- Upper half of a swivelling wheel unit under a toy. It turns endlessly about an upright axis and carries 1.5 N. Datum: that axis and the floor.
- Above: a flat chassis face at z 19.6 with a 10.3 mm hole; a gearbox boss, 10 mm outside, with a 7.25 mm bore from z 19.3 to 27.
- Around: a well 35.8 mm across.
- Inside: a 2 mm drive shaft on the axis, with a bevel gear whose top is at z 15.7 and which must stop the unit dropping out.
- Wheel axle: 2 mm, z 8.5, borne outside x ±9.5. Wheels 17 mm across, centred at x ±7.3.
- A lower cover meets it at z 8.5, with screws at y ±10.
- Swivel drag: about 2 N mm at most. Floor dust, grease allowed.
- 200,000 a year.

Everything here turns on steel or slides on plastic, so the part is moulded in acetal and needs no bushes.

The load goes up through a raised ring of 9 mm radius and 1 mm width. Greased, at a friction of 0.15, it drags with 0.15 × 1.5 × 9 = 2 N mm; a ring near the rim would drag nearly twice as much. A 7 mm neck, 7.7 mm high, steers the unit in the gearbox's bore.

The shaft runs in only 3.4 mm of close bore, and above that the neck is opened to 4 mm. The lower end of this bore stands 0.2 mm over the bevel gear, which thus holds the unit up when the toy is lifted.

The shell is 34 mm across with walls of about 1.4 mm. It ends at the axle's level, so the axle's bearings are open half rounds that the mould forms without slides. Two bosses take the cover's screws.

CAD program (FreeCAD, mm):

```python
"""Turret."""

import FreeCAD as App
import Part
from FreeCAD import Vector
from math import radians, tan

THIN = 1.4  # chassis, gearbox and turret
DRAFT = 0.6  # bosses, ribs and bores
LEAD_IN = 0.3
CORNER_R, ROOT_R = THIN / 2, 0.5  # inside corners between thin walls, and the roots of ribs and bosses
PILOT = 1.75
BOSS_D = 4.8
ROOF_Z = 21
FREE = 2.12
TURRET_R = 17
TURRET_TOP_Z = 18.8
NECK_D, NECK_FOOT_Z, NECK_TOP_Z = 7, 19.3, 26.8
THRUST_R = 9  # the ring that carries the weight is greased, and drags with about 2 N mm
TURRET_SCREWS = [(0, -10), (0, 10)]
WHEEL_R = 8.5
AXLE_L = 26
BEARING_X = 9.5
BEVEL_END = 7.2


def slope(angle):
    return tan(radians(angle))


def turned(*profile):
    """A body of revolution about Z through (radius, height) corners."""
    points = [Vector(r, 0, z) for r, z in profile]
    face = Part.Face(Part.makePolygon(points + points[:1]))
    body = face.revolve(Vector(0, 0, 0), Vector(0, 0, 1), 360)
    if body.Volume < 0:
        body.reverse()
    return body


def boss(d, root, tip, at=(0, 0), draft=DRAFT):
    """A round boss, or the pin that forms a hole: d at its tip, and wider by the draft toward its root."""
    body = turned((0, root), (d / 2 + abs(tip - root) * slope(draft), root), (d / 2, tip), (0, tip))
    return body.translated(Vector(at[0], at[1], 0))


def bore(d, mouth, end, at=(0, 0), draft=0):
    """A pin hole, d at its end, with a lead-in at its mouth."""
    r = d / 2 + abs(end - mouth) * slope(draft)
    body = turned((0, mouth), (r + LEAD_IN, mouth), (r, mouth + LEAD_IN), (d / 2, end), (0, end))
    return body.translated(Vector(at[0], at[1], 0))


def pilot(mouth, end, at=(0, 0)):
    """The hole in which a tapping screw forms its thread."""
    return bore(PILOT, mouth, end, at, DRAFT)


def rib(w, l, root, tip, at=(0, 0), draft=DRAFT):
    """A block, w by l at its tip and wider by the draft toward its root."""
    outlines = []
    for z, grow in ((root, abs(tip - root) * slope(draft)), (tip, 0)):
        x, y = w / 2 + grow, l / 2 + grow
        corners = [(-x, -y), (x, -y), (x, y), (-x, y), (-x, -y)]
        outlines.append(Part.makePolygon([Vector(at[0] + px, at[1] + py, z) for px, py in corners]))
    return Part.makeLoft(outlines, True, True)


def edges_at(body, z):
    """The edges centred on height z."""
    return [e for e in body.Edges if abs(e.CenterOfMass.z - z) < 1e-4]


def crowned(body, r):
    """A body with the rim of its upper end rounded."""
    return body.makeFillet(r, edges_at(body, body.BoundBox.ZMax))


def rooted(body, z, r=ROOT_R):
    """A boss, rib or wall with a fillet all round its root, where it stands on a face at height z."""
    low = z - 5 if body.CenterOfMass.z > z else z
    slab = Part.makeBox(400, 400, 5, Vector(-200, -200, low))
    footed = slab.fuse(body)
    footed = footed.makeFillet(r, [e for e in edges_at(footed, z) if e.Length < 100])
    return footed.cut(slab)


def turret_half(end):
    """A round shell from the axle's level to end, with the two half bearings of the axle."""
    inner = end - (THIN - 0.1)
    half = crowned(boss(2 * TURRET_R - 0.4, WHEEL_R, end, draft=1), 2)
    half = half.cut(crowned(boss(2 * (TURRET_R - THIN) - 0.3, WHEEL_R, inner, draft=1), CORNER_R))
    for side in (-1, 1):
        half = half.fuse(rooted(rib(3.4, 4, inner, WHEEL_R, (side * (BEARING_X + 1.7), 0)), inner))
    axle = Part.makeCylinder((FREE + 0.05) / 2, AXLE_L + 0.6, Vector(-AXLE_L / 2 - 0.3, 0, WHEEL_R), Vector(1, 0, 0))
    return half.cut(axle).removeSplitter()


ceiling = TURRET_TOP_Z - THIN + 0.1
turret = turret_half(TURRET_TOP_Z)
turret = turret.fuse(turned((THRUST_R - 0.7, TURRET_TOP_Z), (THRUST_R + 0.7, TURRET_TOP_Z), (THRUST_R + 0.5, ROOF_Z - THIN), (THRUST_R - 0.5, ROOF_Z - THIN)))
turret = turret.fuse(rooted(boss(NECK_D, TURRET_TOP_Z, NECK_TOP_Z - 0.3), TURRET_TOP_Z)).removeSplitter()
turret = turret.makeChamfer(LEAD_IN, edges_at(turret, NECK_TOP_Z - 0.3))
turret = turret.fuse(rooted(boss(BOSS_D + 0.4, ceiling, WHEEL_R + BEVEL_END + 0.2), ceiling))
turret = turret.cut(bore(FREE + 0.05, WHEEL_R + BEVEL_END + 0.2, NECK_FOOT_Z))
turret = turret.cut(boss(NECK_D - 3, NECK_TOP_Z, NECK_FOOT_Z))
for at in TURRET_SCREWS:
    turret = turret.fuse(rooted(boss(BOSS_D, ceiling, WHEEL_R, at), ceiling))
    turret = turret.cut(pilot(WHEEL_R, ceiling - 0.5, at))

result = turret.removeSplitter()
Part.show(result)
```
